The hand of a robot arm swings ±135° in a fork and holds the motor and gear that turn the tool. Origin: the swing axis y, with x toward the tool.

The fork's inner faces are at y = ±47; its root lies in two 45° planes 47.4 mm from the axis, their edge cut back to x = -74.5. At y = -39 the swing gear's output, 52 mm across, takes eight M4 screws on a 32 mm circle, the first 22.5° from x, and a 4 mm dowel at x = 20; the gear's case, 64 across, stands out of the fork's face to y = -44. Opposite, a hollow stub has a flange 60 mm across and 4 thick, outer face at y = 42, with four M4 screws at radius 26.5, at 50, 130, 225 and 315° from x toward -z.

The tool gear has a 79 mm flange and six M4 screws on a 71 mm circle, two of them at y = 0, which also clamp a 10 mm motor plate seated at x = 48. Behind that lies the motor, 48 mm across corners and 104 long; its flange is 52 across, and 53 over the heads of its two screws, which end at x = 39. Its leads come out of a boot that reaches y = 25.8, 13 wide and from x = -36 to -20, and leave through the stub. A cable arm needs two M4 threads at x = 83, (y, z) = (37, 28) and (28, 37). Gauge keys set both axes to zero: each needs a notch 4 mm wide along x in the nose at z = 0, its floor at y = 41.5 for the swing and at y = -41.5 for the tool. Loads: 360 N at x = 100, 56 N m about y. 400 a year.

Everything must fit inside the fork, so the body is a round barrel along x with a flat cheek on each side. It is sand-cast in A356 on one core, for lightness, and treated to T6.

The barrel is 87 mm across at most, which leaves 3.5 mm or more to the fork; the cheek passes the swing gear's case by 2 mm. Its tail ends at x = -68 with a 14 mm round, so that it swings past the root. The cored room is 54 mm across, with a side channel for the motor's leads.

The nose is the tight place. A 79 mm bore in an 87 mm barrel leaves walls of 3 to 4 mm, and of only 2 mm under the two zero notches, too thin to trust as cast, so the casting keeps the 54 mm room there and the bore is machined out of solid metal. Behind the seat, a 58 mm relief clears the motor's screw heads.

The swing gear sits in a 3 mm recess. Its screws go in from the opposite side, through the stub's opening, which is bored to 42 mm to let them in. A lug on the nose carries the two threads for the cable arm.

The part in CadQuery (millimetres):

```python
"""Wrist body. J5 is the axis on which it swings, J6 the axis on which the tool turns."""

import math
import cadquery as cq

X, Y = cq.Vector(1, 0, 0), cq.Vector(0, 1, 0)


def facing(origin, out):
    return cq.Plane(origin, Y if abs(out.x) > 0.9 else X, out)


def polar(r, angle):
    return r * math.cos(math.radians(angle)), r * math.sin(math.radians(angle))


def ring(count, circle):
    return [polar(circle / 2, 360 * (k + 0.5) / count) for k in range(count)]


PITCH = {4: 0.7}
TAP_DRILL = {4: 3.3}
CLEAR = {4: 4.5}
PRESS = 0.02  # comes off the bores of press fits
LEAD_IN = 0.5
NOTCH = 4
STOCK = 3

# holes: count, circle
WAVE_J5 = dict(output=52, lip=21, out_holes=(8, 32), dowel=(4, 10), dowel_at=(20, 0))
WAVE_J6 = dict(flange=79, case_holes=(6, 71))
FORK_HALF = 60
J5_DRIVE = facing((0, WAVE_J5["lip"] - FORK_HALF, 0), -Y)
BODY_BACK, BODY_SEAT, BODY_FRONT = -64, 48, 83
BODY_OUTLINE, BODY_ROUND = [(BODY_BACK, 35), (24, 41), (58, 43.5), (BODY_FRONT + STOCK, 43)], 14  # x, radius
BODY_HALF, CHEEK_R, BODY_ROOM = 42, 34, (54, -59)
BOOT_WAY = (-46, 30, 18)  # the cored channel for the motor's leads: from, height over the axis, width
MOTOR_RELIEF = (58, 13)  # bored behind the seat, round the motor's flange and its screws
STUB_FLANGE = (60, 4)
STUB_BORE = (42, 28)
STUB_ROUGH = 36  # the diameter as cast
STUB_SEAT = facing((0, BODY_HALF - STUB_FLANGE[1], 0), Y)
STUB_TAPS = [polar(26.5, angle) for angle in (50, 130, 225, 315)]  # uneven, so that the stub goes on one way only
CHEEK_FACES = [facing((0, side * BODY_HALF, 0), Y * side) for side in (-1, 1)]
CHEEK_HOLES = ring(*WAVE_J5["out_holes"])
NOSE_FACE = facing((BODY_FRONT, 0, 0), X)
NOSE_LUG = (68, 18, 43.5)  # from x, from z, to y and z
LINE_ARM_TAPS = [(37, 28), (28, 37)]


def revolved(points, face, spots=((0, 0),)):
    """Solids about the z of a face from their half section (r, z), one at each spot."""
    solid = cq.Workplane("XZ").polyline(points).close().revolve(360, (0, 0, 0), (0, 1, 0)).val()
    return cq.Workplane(face).pushPoints(list(spots)).eachpoint(lambda loc: solid.moved(loc), True)


def point_length(d):
    return d / 2 * math.tan(math.radians(20))


def drill(face, spots, kind, d, depth):
    """Like holes in a face whose z points out of the metal. kind: drill, tap or ream."""
    size, deep = d, depth  # of the drill
    if kind == "tap":
        size, deep = TAP_DRILL[d], depth + 3 * PITCH[d]
    elif kind == "ream":
        size, deep = round(d - 0.2, 1), depth + 1
    section = [(0, 0), (d / 2, 0), (d / 2, -depth)]
    if deep > depth:
        section += [(size / 2, -depth), (size / 2, -deep)]
    return revolved(section + [(0, -deep - point_length(size))], face, spots)


def bore(face, steps):
    """A stepped bore, (diameter, depth) from the mouth inward, each step with a lead-in."""
    section, top = [(0, 0)], 0
    for d, depth in steps:
        section += [(d / 2 + LEAD_IN, -top), (d / 2, -top - LEAD_IN), (d / 2, -depth)]
        top = depth
    return revolved(section + [(0, -top)], face)


front, cheek = BODY_FRONT + STOCK, BODY_HALF + STOCK

shell_section = (
    cq.Sketch()
    .polygon([(BODY_BACK - 4, 0), *BODY_OUTLINE, (front, 0), (BODY_BACK - 4, 0)])
    .vertices("not(<X or >X)")
    .fillet(BODY_ROUND)
)
casting = cq.Workplane("XZ").placeSketch(shell_section).revolve(360, (0, 0, 0), (1, 0, 0))

cheeks = (
    cq.Workplane("XY")
    .polyline([(0, -cheek), (CHEEK_R - 1, -cheek), (CHEEK_R, 0), (CHEEK_R - 1, cheek), (0, cheek)])
    .close()
    .revolve(360, (0, 0, 0), (0, 1, 0))
)

lug_section = cq.Sketch().rect(NOSE_LUG[2] - NOSE_LUG[1], front - NOSE_LUG[0]).vertices().fillet(2)
lug = (
    cq.Workplane("ZX", origin=((NOSE_LUG[0] + front) / 2, 0, (NOSE_LUG[1] + NOSE_LUG[2]) / 2))
    .placeSketch(lug_section)
    .extrude(NOSE_LUG[2], taper=1)
    .faces(">Y")
    .edges()
    .fillet(1)
)
casting = casting.union(cheeks).union(lug)

# room of the J6 motor, and the cored ways for its leads
boot_way = (
    cq.Workplane("YZ", origin=(BOOT_WAY[0], 0, 0))
    .center(BOOT_WAY[1] / 2, 0)
    .rect(BOOT_WAY[1], BOOT_WAY[2])
    .extrude(front - BOOT_WAY[0])
    .edges("|X")
    .fillet(4)
)
room = (
    cq.Workplane("YZ", origin=(BODY_ROOM[1], 0, 0))
    .circle(BODY_ROOM[0] / 2)
    .extrude(front - BODY_ROOM[1] + 10)
    .faces("<X")
    .edges()
    .fillet(5)
)
stub_way = cq.Workplane(facing((0, 0, 0), Y)).circle(STUB_ROUGH / 2).extrude(BODY_HALF + 2 * STOCK)
body = casting.cut(boot_way).cut(room).cut(stub_way)

# cheeks
for face in CHEEK_FACES:
    body = body.cut(cq.Workplane(face).circle(CHEEK_R + 2).extrude(STOCK + 1))
body = body.cut(bore(CHEEK_FACES[0], [(WAVE_J5["output"], BODY_HALF + J5_DRIVE.origin.y)]))
body = body.cut(bore(CHEEK_FACES[1], [STUB_FLANGE, STUB_BORE]))
body = body.cut(cq.Workplane(facing((0, -30, 0), Y)).pushPoints(CHEEK_HOLES).circle(4).extrude(14))
body = body.cut(drill(J5_DRIVE, CHEEK_HOLES, "drill", CLEAR[4], 10))
# the hole into which half of a dowel is pressed
body = body.cut(drill(J5_DRIVE, [WAVE_J5["dowel_at"]], "ream", WAVE_J5["dowel"][0] - PRESS, WAVE_J5["dowel"][1] / 2))
# cut with the reducer's recess; the stub's side is probed in it
body = body.cut(drill(J5_DRIVE, [(0, 0)], "ream", 12, 15))
body = body.cut(drill(STUB_SEAT, STUB_TAPS, "tap", 4, 9.5))

# zero notches of J6 and J5; at zero a gauge key drops into both of an axis's notches
for side in (-1, 1):
    floor = facing((BODY_FRONT - 14, side * (BODY_HALF + 1 - 1.5), 0), Y * side)
    body = body.cut(cq.Workplane(floor).slot2D(38, NOTCH).extrude(1.5 + 1))

# nose
seat_depth = BODY_FRONT - BODY_SEAT
body = body.cut(cq.Workplane(NOSE_FACE).rect(196, 96).extrude(STOCK + 1))
body = body.cut(bore(NOSE_FACE, [(WAVE_J6["flange"], seat_depth), (MOTOR_RELIEF[0], seat_depth + MOTOR_RELIEF[1])]))
body = body.cut(drill(facing((BODY_SEAT, 0, 0), X), ring(*WAVE_J6["case_holes"]), "tap", 4, 12))
body = body.cut(drill(NOSE_FACE, LINE_ARM_TAPS, "tap", 4, 10.5))

result = body
```
